Six M5 bolts on a 33 mm circle, with 8.5 mm heads, hold a vacuum pump's aluminium rotor on its shaft, and one part under all the heads has to spread their load and shut off the shaft's 20 mm end from chlorine and fluorine gas. It lies in a round recess, 52 mm across and 15 mm deep, with a 3 mm radius at the foot of its wall, on a flat floor where the shaft's end stays 0.5 mm below the surface, and turns at 36,500 rpm. Three M5 threads for a puller, 12 mm deep, open in this floor on a 38 mm circle, midway between bolts in every second gap. The upper balance correction is to be made here, with the pump open at the inlet, and no gas may stay trapped in the bolt holes; yearly need is 600.

A closed disc does the sealing-off: it has no centre hole, so process gas does not reach the end of the shaft directly. It is 46 mm across, 3 mm clear of the recess's wall all round, and 4 mm thick, which leaves 6 mm of the recess above the 5 mm bolt heads. At the floor a sharp lower edge would have no clearance: the corner's radius starts right below the disc's rim, and the 5.5 mm bolt holes let the disc shift 0.25 mm onto it. So that edge has a 0.5 mm chamfer, which keeps the disc on the flat floor with 0.25 mm to spare at the full shift.

Stainless 304 resists the gas bare. It is no harder than the rotor's aluminium, 7075-T6, and yields sooner, but 4 mm of it spread the load of the bolt heads. Spinning loads it little: even a free ring at its rim would see 7,900 × (0.023 × 3,822)² = 61 MPa, against a yield of about 205 MPa. The disc is turned and then drilled.

Six M4 threads on a 38 mm circle, midway between the bolts, take balancing screws that can be reached from the inlet. Three of them lie over the puller threads, which are wide enough for an M4 screw to drop in. So the screws are at most 4 mm long, stop flush with the top and are locked with vacuum epoxy.

A groove in the underside, 3 mm wide and 0.5 mm deep, links all six bolt holes. It also cuts into the M4 threads, so gas escapes through those left open.

The part in FreeCAD (millimetres):

```python
"""Washer plate. Shuts the spigot off from the process; the groove under it vents the bolt holes through the trim holes."""

import math

import FreeCAD as App
import Part
from FreeCAD import Vector


class Bolts:
    def __init__(self, m, r, n, start):
        self.m = m
        self.r = r
        self.n = n
        self.start = start


CLEAR = {3: 3.4, 4: 4.5, 5: 5.5, 6: 6.6, 8: 9, 10: 11}
ROTOR_BOLTS = Bolts(5, 16.5, 6, 0)
WASHER_R = 23
WASHER_T = 4
EDGE = 0.5  # chamfer underneath, clear of the radius at the foot of the recess's wall
VENT_W = 3
VENT_DEPTH = 0.5
TOP_TRIM = Bolts(4, 19, 6, 30)


def circle_of(bolts):
    angles = [math.radians(bolts.start + 360 * i / bolts.n) for i in range(bolts.n)]
    return [Vector(bolts.r * math.cos(a), bolts.r * math.sin(a), 0) for a in angles]


def ring(inner, outer, height):
    return Part.makeCylinder(outer, height).cut(Part.makeCylinder(inner, height))


def clear(bolts):
    return [Part.makeCylinder(CLEAR[bolts.m] / 2, WASHER_T, p) for p in circle_of(bolts)]


def tap_through(bolts):
    return [Part.makeCylinder(bolts.m / 2, WASHER_T, p) for p in circle_of(bolts)]


washer = Part.makeCylinder(WASHER_R, WASHER_T)
washer = washer.makeChamfer(EDGE, [edge for edge in washer.Edges if edge.BoundBox.ZMax < EDGE])
washer = washer.cut(ring(ROTOR_BOLTS.r - VENT_W / 2, ROTOR_BOLTS.r + VENT_W / 2, VENT_DEPTH))
for hole in clear(ROTOR_BOLTS) + tap_through(TOP_TRIM):
    washer = washer.cut(hole)

result = washer
Part.show(result)
```
